At the tip of a rotor arm, a servo tilts the motor directly. Design what holds the servo. The datum is the tilt axis, on the arm's centreline.

- Servo: 35 mm fore and aft, 15 mm high, 24.5 mm across. Its output is 7.5 mm from the front end. Two M3 threads enter its base, on the axis and 21 mm aft.
- The arm is a tube with an opening 23 x 21 mm, its corners chamfered 1.6 mm, starting 34 mm aft. The servo's lead goes into it.
- A U-bracket straddles everything, 31.75 mm inside, with its web's underside 19.8 mm from the axis. It swings from upright to 90° forward, and must stop solidly at 15° aft.
- On the base side the bracket turns on a flanged 3 x 8 mm bearing, inner ring 4.8 mm, held by the M3 screw on the axis.
- A 16 x 32 x 7 mm speed controller lies in the arm and should come out with the servo.
- Thrust at the axis: 20 N.
- 6,000 a year.

The servo has no ears, so it drops sideways into an open pocket and two M3 screws pull its base against a 2 mm floor. The side walls are about 3 mm, and 3 mm of space behind the case lets the lead turn into the arm.

One glass-filled nylon moulding, parted in its middle plane, does the rest. Two tongues reach 12 mm into the tube. Screws enter from both sides in rows 12.4 mm apart, 40 mm behind the axis. The thrust's moment is 20 x 40 = 800 N mm, so each row carries 800 / 12.4 = 65 N.

The upper tongue runs on as a 1.6 mm shelf to 100 mm. The speed controller is glued to its underside, so it is drawn out with the cradle.

A boss 4.6 mm across and 0.4 mm high touches only the bearing's inner ring. It also leaves about 0.6 mm between flange and cheek for tolerances. A 3 mm wide lug on top meets the bracket's web at 15° aft.

CAD program (build123d, mm):

```python
"""Servo cradle. Open to +x. Two tongues reach into the arm, and the servo's lead passes between them. The upper one runs on as a shelf, so that the speed controller is drawn out with the cradle."""

import math
from build123d import *

def slope(degrees):
    return math.tan(math.radians(degrees))


SIDES = (1, -1)  # left, right
DRAFT = 1
PILOT = 1.7  # for the 2.2 tapping screws
ARM = (26, 24)
ARM_WALL = 1.5
ARM_FROM = 34
CRADLE_SCREW_Y, CRADLE_SCREW_Z = 40, 6.2
TILT_SERVO, TILT_SERVO_AXIS, TILT_SERVO_FLOOR, TILT_SERVO_SCREW_Y = (24.5, 35, 15), 7.5, -12, 21
CRADLE_X, CRADLE_HALF, CRADLE_FRONT = (-14, 13), 11, -10
CRADLE_TONGUE, CRADLE_SHELF, TILT_STOP = (46, 2.4), (14, 100, 1.6), (3, 8, 13)  # end, thickness; width, end, thickness; width, and from and to under the bracket's web
CHANNEL_WALL = 3.175
BRACKET_TOP = 23
BEARING_BOSS = 0.4  # leaves 0.6 between the flange and the inside of the cheek, for the scatter of channel and servo
TILT_RANGE = [-15, 90]


def peg(at, along, d, length, draft=0):
    """A round pin or hole from at; with draft it narrows as it goes."""
    plane = Plane(at, z_dir=along)
    return Solid.make_cone(d / 2, d / 2 - length * slope(draft), length, plane) if draft else Solid.make_cylinder(d / 2, length, plane)


def prism(plane, points, depth, draft=0, both=False, radius=0):
    """An outline on a plane, extruded."""
    with BuildPart() as body:
        with BuildSketch(plane) as outline:
            Polygon(*points, align=None)
            if radius:
                fillet(outline.vertices(), radius)
        extrude(amount=depth, taper=draft, both=both)
    return body.part


def corners(width, length, x=0, y=0):
    return [(x + a * width / 2, y + b * length / 2) for a, b in ((1, -1), (1, 1), (-1, 1), (-1, -1))]


def upright(plan, z0, z1, draft=0, radius=0):
    return prism(Plane.XY.offset(z0), plan, z1 - z0, draft, radius=radius)


RIGHT = (-1, 0, 0)

back, mouth = CRADLE_X
half, inside, roof = CRADLE_HALF, ARM[0] / 2 - ARM_WALL - 0.05, ARM[1] / 2 - ARM_WALL - 0.03
outline = [(CRADLE_FRONT, 2.5 - half), (CRADLE_FRONT + 2.5, -half), (ARM_FROM, -half), (ARM_FROM, half), (CRADLE_FRONT + 2.5, half), (CRADLE_FRONT, half - 2.5)]
blade = lambda end, thick, way: [(y, way * (roof - down)) for y, down in ((ARM_FROM - 2, thick), (end, thick), (end, 0.6), (end - 1.2, 0), (ARM_FROM - 2, 0))]
with BuildPart() as cradle:
    add([prism(Plane.YZ, outline, depth, DRAFT * 0.6) for depth in (mouth, back)])
    pocket = corners(TILT_SERVO[1] + 3.6, TILT_SERVO[2] + 0.7, TILT_SERVO[1] / 2 - TILT_SERVO_AXIS + 1.45)
    add(prism(Plane.YZ.offset(mouth), pocket, TILT_SERVO_FLOOR - mouth, DRAFT * 0.6), mode=Mode.SUBTRACT)
    add(prism(Plane.YZ.offset(mouth), corners(8, 6, ARM_FROM - 1.5), -mouth, DRAFT), mode=Mode.SUBTRACT)
    for way in SIDES:
        with BuildSketch(Plane.YZ):
            with Locations((CRADLE_SCREW_Y, way * CRADLE_SCREW_Z)):
                Circle(2.9)
            with Locations((ARM_FROM + 5, way * 7.7)):
                Rectangle(14, 2.4)
        extrude(amount=inside, both=True, taper=DRAFT * 0.6)
        add(prism(Plane.YZ, blade(*CRADLE_TONGUE, way), 9.5, DRAFT * 0.6, both=True))
        for end in SIDES:
            add(peg((end * inside, CRADLE_SCREW_Y, way * CRADLE_SCREW_Z), (-end, 0, 0), PILOT + 0.05, 9, DRAFT / 2), mode=Mode.SUBTRACT)
    tip = CRADLE_TONGUE[0]
    add([upright([(end * (inside - 0.8), tip + 0.2), (end * (inside + 0.2), tip + 0.2), (end * (inside + 0.2), tip - 1.8)], -half, half) for end in SIDES], mode=Mode.SUBTRACT)  # lead-in
    add(prism(Plane.YZ, blade(*CRADLE_SHELF[1:], 1), CRADLE_SHELF[0] / 2, DRAFT * 0.6, both=True))
    width, *land = TILT_STOP
    front, rear = (tuple((Rot(TILT_RANGE[0], 0, 0) * Pos(0, y, BRACKET_TOP - CHANNEL_WALL)).position)[1:] for y in land)
    add(prism(Plane.YZ, [(front[0] - 1, half - 1), (rear[0] + 4, half - 1), rear, front], width / 2, DRAFT * 0.6, both=True))  # stops the aft tilt with the blades' tips 6 clear of the wing
    add(peg((back, 0, 0), RIGHT, 4.6, BEARING_BOSS))  # bears on the inner ring only
    add([peg((TILT_SERVO_FLOOR, y, 0), RIGHT, 3.1, 5) for y in (0, TILT_SERVO_SCREW_Y)], mode=Mode.SUBTRACT)

result = cradle.part
```
